- Closes and locks a benchtop centrifuge; the user must see whether the rotor stands.
- Datum: middle of the hinge axis; y forward, z up.
- Deck: z -3.5, about 166 mm wide; stops the shut lid. From y 181 a ramp rises forward at 45° to z 11.5.
- Hinge: two 3 mm pins. Fixed ears leave 16 mm gaps centred at x ±25, each also holding a 9 mm long spring whose leg pushes up 4.15 mm above the axis, reaching 7 mm forward. Across each gap the deck is sunk to z -4.6, at least 2.5 mm to the front and rear of the axis.
- Chamber, centred at y 84: foam ring in a groove between radii of 76 and 80 mm, 5 mm thick, top at z -4, to be squeezed about a third.
- Rotor nut: reaches z 5.
- Lock: deck slot 4.6 x 14 mm at y 177.5. A hook 2 mm thick and 6 mm high enters sideways, underside at z -13.5. The lid switch's lever lies under the slot; the shut lid must press it down to z -17.5.
- Warm air leaves at the rear.
- Loads: 110 N at the hook; 20 N on the open lid's front edge.
- Ethanol. 4,000 a year.

Seeing the rotor calls for a clear plastic, and the hook load for a tough one: smoked polycarbonate. The top is 3 mm thick with its underside at z 8.5, 3.5 mm above the nut.

A ring wall of 78.3 mm radius hangs into the foam groove. It thins from 2 mm to a 1 mm lip, which sinks 1.8 mm into the 5 mm foam. At the rear it is cut back to let air out.

A tongue 2.8 mm thick and 11 mm wide drops through the slot. Its window, 5.5 x 7 mm, leaves 0.5 mm of play under the hook. The material beside it carries 110 N / (2 x 2.75 x 2.8), about 7 MPa. The bar under the hook, 3.5 mm high, bends over the window's 5.5 mm: at most 110 N x 5.5 / 4 / (2.8 x 3.5² / 6), about 26 MPa, against a yield of about 60 MPa. The tongue's end is chamfered to push the hook aside.

Each hinge gap takes two 3 mm lugs, 9.2 mm apart, with the spring between them and 0.4 mm to the ears. Small webs join them above the spring's leg. Lugs, ring and tongue come in one moulding; slides form the pin holes and the window.

The part in CadQuery (millimetres):

```python
"""Lid, shut. The origin is the middle of the housing at bench height, y runs to the rear and z up; the brief's datum lies at (0, 122, 99.5)."""

import math
import cadquery as cq

WIDTH, LENGTH, WALL, DRAFT = 180, 270, 2.5, 1
SEAM = 32
DECK = 96
TOP = 111
SECTIONS = [(SEAM, 0, 24, 25), ((SEAM + TOP) / 2, 3, 22, 30), (TOP, 10.5, 18, 36)]  # height, lean, front and rear corner radius
PLAY = 0.2
RAMP_Y = -59
AXIS_Y = 38
BOWL_TOP = 97
FLANGE_Z = 90.5
GASKET_T = 5
GASKET_SQUEEZE = 1.8
LID_T = 3
LID_GAP = 0.6
HINGE_Y = 122
HINGE_Z = 99.5
FORK_X = 25
KNUCKLE_R = 4.2
PIN_D = 3
FORK_GAP = 9.2
LUG_T = 3
RELIEF = 5
LUG_HOLE = PIN_D + PLAY
RING_R, RING_T, RING_LIP = 78.3, 2, 1
OUTLET_Y, OUTLET_Z = 106, BOWL_TOP - 0.4  # the rotor's warm air leaves under the ring wall, away from the user
COIL_WIRE = 1
COIL_R = 3.65
LEG_WEB = (4.8, 6.3)
LOCK_Y, STRIKER_T, STRIKER_W, STRIKER_Z, EYE_Z, EYE = -55, 3, 11, 82, 85.5, (5.5, 7)


def lean(height, angle=DRAFT):
    return height * math.tan(math.radians(angle))


def turned(*points):
    """A profile of (radius, height) revolved about z."""
    return cq.Workplane("XZ").polyline(points).close().revolve(360, (0, 0, 0), (0, 1, 0))


def across(*points, reach=WIDTH):
    """A side profile of (y, z) drawn right across the housing."""
    return cq.Workplane("YZ").polyline(points).close().extrude(reach, both=True)


def drafted(length, width, height, angle=DRAFT):
    """A rectangular block that widens upwards from its base."""
    spread = 2 * lean(height, angle)
    return (
        cq.Workplane("XY")
        .rect(length, width)
        .workplane(offset=height)
        .rect(length + spread, width + spread)
        .loft()
    )


def hull(inset=0):
    """The bulging walls that shell and lid share."""
    plans = []
    for z, step, front, rear in SECTIONS:
        plan = (
            cq.Sketch()
            .rect(WIDTH - 2 * (step + inset), LENGTH - 2 * (step + inset))
            .vertices("<Y")
            .fillet(front - inset)
            .reset()
            .vertices(">Y")
            .fillet(rear - inset)
            .reset()
        )
        plans.append(plan.faces().val().outerWire().moved(cq.Location(cq.Vector(0, 0, z))))
    return cq.Workplane(obj=cq.Solid.makeLoft(plans))


def lid_lugs():
    rise = TOP - LID_T + 0.5 - HINGE_Z
    lugs = (
        cq.Workplane("YZ", origin=(0, HINGE_Y, HINGE_Z))
        .moveTo(KNUCKLE_R, 0)
        .lineTo(KNUCKLE_R + 0.1, RELIEF)
        .lineTo(2, rise)
        .lineTo(-14, rise)
        .lineTo(-14, 2)
        .lineTo(-KNUCKLE_R, 0)
        .threePointArc((0, -KNUCKLE_R), (KNUCKLE_R, 0))
        .close()
        .moveTo(0, 0)
        .circle(LUG_HOLE / 2)
        .extrude(2 * FORK_X, both=True)
    )
    pitch = FORK_GAP + LUG_T
    blades = (
        cq.Sketch()
        .push([(x + side * pitch / 2, 0) for x in (-FORK_X, FORK_X) for side in (-1, 1)])
        .trapezoid(LUG_T + 2 * lean(rise, 0.6), 2 * rise, 89.4, angle=180)
        .reset()
    )
    lugs = lugs.intersect(
        cq.Workplane("XZ", origin=(0, HINGE_Y, HINGE_Z)).placeSketch(blades).extrude(20, both=True)
    )
    # the springs' legs lie flat under these webs
    web = drafted(pitch, LEG_WEB[1] - LEG_WEB[0], rise - COIL_R)
    for x in (-FORK_X, FORK_X):
        lugs = lugs.union(web.translate((x, HINGE_Y - sum(LEG_WEB) / 2, HINGE_Z + COIL_R + COIL_WIRE / 2)))
    return lugs.cut(cq.Workplane("XY", origin=(0, AXIS_Y, 0)).circle(RING_R).extrude(TOP))


def striker():
    root = TOP - LID_T
    tongue = (
        drafted(STRIKER_T - 0.2, STRIKER_W, root - STRIKER_Z, 0.6)
        .translate((0, 0, STRIKER_Z))
        .faces("<Z")
        .edges()
        .chamfer(0.6)
    )
    eye = cq.Workplane("XY", origin=(0, 0, EYE_Z)).box(2 * STRIKER_T, *EYE, centered=(True, True, False))
    # web to the ring wall; it meets the deck before the lid switch bottoms
    reach = AXIS_Y - RING_R - LOCK_Y
    web = drafted(RING_T, reach, DECK + PLAY - root).translate((0, reach / 2, root))
    return tongue.cut(eye).union(web)


def lid_rim():
    """The lid's lower edge in side view, from front to rear."""
    ramp = RAMP_Y + LID_GAP
    return [(ramp - (TOP - 1.2 - DECK), TOP - 1.2), (ramp, DECK), (HINGE_Y - 14, DECK), (HINGE_Y - 8, HINGE_Z + RELIEF), (LENGTH, HINGE_Z + RELIEF)]


ceiling, lip, rim = TOP - LID_T, FLANGE_Z + GASKET_T - GASKET_SQUEEZE, lid_rim()

lid = hull().faces(">Z").edges().fillet(1)
lid = lid.intersect(across(*rim, (LENGTH, TOP + 1), (rim[0][0] + 0.1, TOP + 1)))

above = cq.Workplane("XY", origin=(0, 0, ceiling)).box(2 * WIDTH, 2 * LENGTH, TOP, centered=(True, True, False))
lid = lid.cut(hull(WALL).cut(above))

wall = [(RING_LIP / 2, lip), (RING_T / 2 - lean(ceiling - DECK), DECK), (RING_T / 2, ceiling)]
ring = turned(*[(RING_R + half, z) for half, z in wall], *[(RING_R - half, z) for half, z in reversed(wall)])
lid = lid.union(ring.translate((0, AXIS_Y, 0)))

# air outlet
lid = lid.cut(
    across((OUTLET_Y - 3, lip), (HINGE_Y, lip), (HINGE_Y, OUTLET_Z), (OUTLET_Y, OUTLET_Z), reach=2 * FORK_X)
)

lid = lid.union(lid_lugs())
lid = lid.union(striker().translate((0, LOCK_Y, 0)))

result = lid
```
